Two torch carriages are tied together by a loop of steel band, 40 mm wide and 0.15 mm thick, pulled to 600 N. It turns round at each end of the beam. I need the wheel it turns on, 80 a year.

The wheel runs on a fixed upright axle of 20 mm with two 6004 bearings (20 × 42 × 12 mm) side by side, centred on the band. Blocks hold the axle, their faces 32 mm above and below the band's middle. The beam's slot is 50 mm high, and its end opening reaches 60 mm behind the axle; the front is open.

The band must not wander off, and it is bent here on every pass, so keep its stress low. Dust is about.

Band stress sets the diameter. Round 100 mm the band bends at 210,000 × 0.15 / 100 = 315 MPa, or some 340 because so wide a strip is stiffer, and the 600 N pull adds 100 MPa. Half the diameter would double the bending. The opening allows a radius of 60 mm, and the flanged wheel needs 53.

Flanges 106 mm across stand 3 mm above the running face. The face is 40.4 mm wide, so the band has 0.2 mm of room on each side. Overall height is 46 mm, which leaves 2 mm above and below in the slot.

The wheel is turned from C45. Rim and bearing seat are cut in one chucking, so the band runs without wobble. The bearings go in from one side against a shoulder with a 36 mm bore, and a circlip groove holds them. Their seat is a light press fit, because the outer rings turn under the load.

CAD program (FreeCAD, mm):

```python
"""Band sheave."""

import FreeCAD as App
import Part
from FreeCAD import Vector

BAND_W = 40
SHEAVE_D = 100
SHEAVE_FLANGE = 106
SHEAVE_H = 46
SHEAVE_BEARING, SHEAVE_GROOVE = (20, 42, 12), (44.5, 1.85)  # bearing 6004 and DIN 472 42 x 1.75
UP = Vector(0, 0, 1)
DOWN = Vector(0, 0, -1)


def rod(diameter, length, point, way=UP):
    return Part.makeCylinder(diameter / 2, length, point, way)


def seat(body, diameter, depth, point, way):
    """A bore with a lead-in at its mouth."""
    body = body.cut(rod(diameter, depth, point, way))
    return body.cut(Part.makeCone(diameter / 2 + 0.5, diameter / 2, 0.5, point, way))


def bearing_bore(body, bearing, groove, width):
    """The bore of a wheel with two bearings side by side, between a shoulder and a circlip."""
    _, outside, pair = bearing
    body = body.cut(rod(0.88 * outside // 1, width, Vector(0, 0, -width / 2)))
    # M7: the outer rings turn under the load
    body = seat(body, outside - 0.014, width / 2 + pair, Vector(0, 0, width / 2), DOWN)
    return body.cut(rod(*groove, Vector(0, 0, pair)))


def make_band_sheave():
    half = BAND_W / 2 + 0.2
    sheave = rod(SHEAVE_FLANGE, SHEAVE_H, Vector(0, 0, -SHEAVE_H / 2))
    base = Vector(0, 0, -half)
    band = rod(SHEAVE_FLANGE + 2, 2 * half, base).cut(rod(SHEAVE_D, 2 * half, base))
    sheave = sheave.cut(band)
    sheave = bearing_bore(sheave, SHEAVE_BEARING, SHEAVE_GROOVE, SHEAVE_H)
    return sheave.removeSplitter()


result = make_band_sheave()
Part.show(result)
```
